Job: the moving core of a solenoid that kicks a ball. The coil pulls it forwards by 20 mm, and it pushes a rod. Six a year.

Positions run along the axis, rearwards from the coil's front end.
- Coil: 0 to 42, bore 11.2 mm. A block behind it ends at 48, with an 11.6 mm hole.
- Rod: its end face meets the core at 25.5 when at rest, with an M6 stud 8 mm long, tightened to 4 N m. The rod is held by a spanner; the core can be reached only from its rear end.
- Return spring: 13.6 mm outside, 11.6 mm inside. It sits on the block's rear face and is 38 mm long at rest.
- A plate stands at 94.
- The moving parts weigh 70 g together. If the kick misses, a stop on the rod halts them with 2.2 kN, after up to 2.6 mm more travel.
- Less moving mass means a faster ball.

The coil needs soft magnetic steel where its field is, and as little mass as possible elsewhere. I turn the core from free-cutting 11SMnPb30: 11 mm in diameter, 0.1 mm a side inside the coil, and 63 mm long.

A 15 mm head at the rear, 2.5 mm thick, carries the return spring at 86. Behind the coil the steel does nothing for the pull, so an 8 mm hole runs 24 mm in from the tail. It saves about 9 g, and at full stroke it still ends 2.5 mm behind the coil. Its mouth has a hexagon for an 8 mm key, 5 mm deep, because the rear is the only end a tool can reach.

The front has 10 mm of M6 thread for the 8 mm stud. In a missed kick the core, about 36 g of the 70 g, presses on the rod's end face with 2.2 × 36 / 70 = 1.1 kN, so the blow passes through the faces and spares the thread.

The model, in build123d:

```python
"""Kick core. z runs rearwards from its front end, which lies 25.5 mm behind the coil's front end when at rest."""

from build123d import *

ROD_D = 11
STUD_D = 6
STUD_L = 8
CORE_KEY = 8
CORE_KEY_DEPTH = 5
CORE_L = 63
HEAD_D = 15
HEAD_T = 2.5
PITCH = {2: 0.4, 2.5: 0.45, 3: 0.5, 6: 1}
UP = (0, 0, 1)
DOWN = (0, 0, -1)
ON_BASE = (Align.CENTER, Align.CENTER, Align.MIN)


def turned(profile):
    """Revolves the points (r, z) about the z axis."""
    with BuildSketch(Plane.XZ) as section:
        Polygon(*profile)
    revolve(section.sketch, Axis.Z)


def tapped(at, along, size, depth):
    pitch = PITCH[size]
    return {"at": at, "along": along, "d": size - pitch, "depth": depth + 3 * pitch, "tap": size, "tap_depth": depth}


def drilled(at, along, d, depth):
    return {"at": at, "along": along, "d": d, "depth": depth}


def cut_holes(holes):
    """Sinks a table of holes into the part."""
    for hole in holes:
        with Locations(Plane(hole["at"], z_dir=hole["along"])):
            Cylinder(hole.get("ream", hole["d"]) / 2, hole["depth"], align=ON_BASE, mode=Mode.SUBTRACT)
            if "tap" in hole:
                Cylinder(hole["tap"] / 2, hole["tap_depth"], align=ON_BASE, mode=Mode.SUBTRACT)
            if "countersink" in hole:
                Cone(hole["countersink"] / 2, 0, hole["countersink"] / 2, align=ON_BASE, mode=Mode.SUBTRACT)


CORE_HOLE, CORE_TAIL = tapped((0, 0, 0), UP, STUD_D, STUD_L + 2), drilled((0, 0, CORE_L), DOWN, CORE_KEY, 24)  # at full stroke the tail's hole ends 2.5 mm behind the coil


def socket(z, across_flats, depth):
    with BuildSketch(Plane.XY.offset(z)) as hexagon:
        RegularPolygon(across_flats / 2, 6, major_radius=False)
    extrude(hexagon.sketch, -depth, mode=Mode.SUBTRACT)


r, head = ROD_D / 2, HEAD_D / 2
with BuildPart() as part:
    turned([(0, 0), (r - 0.4, 0), (r, 0.4), (r, CORE_L - HEAD_T), (head, CORE_L - HEAD_T), (head, CORE_L - 0.4), (head - 0.4, CORE_L), (0, CORE_L)])
    cut_holes([CORE_HOLE, CORE_TAIL])
    socket(CORE_L, CORE_KEY + 0.1, CORE_KEY_DEPTH)

result = part.part
```
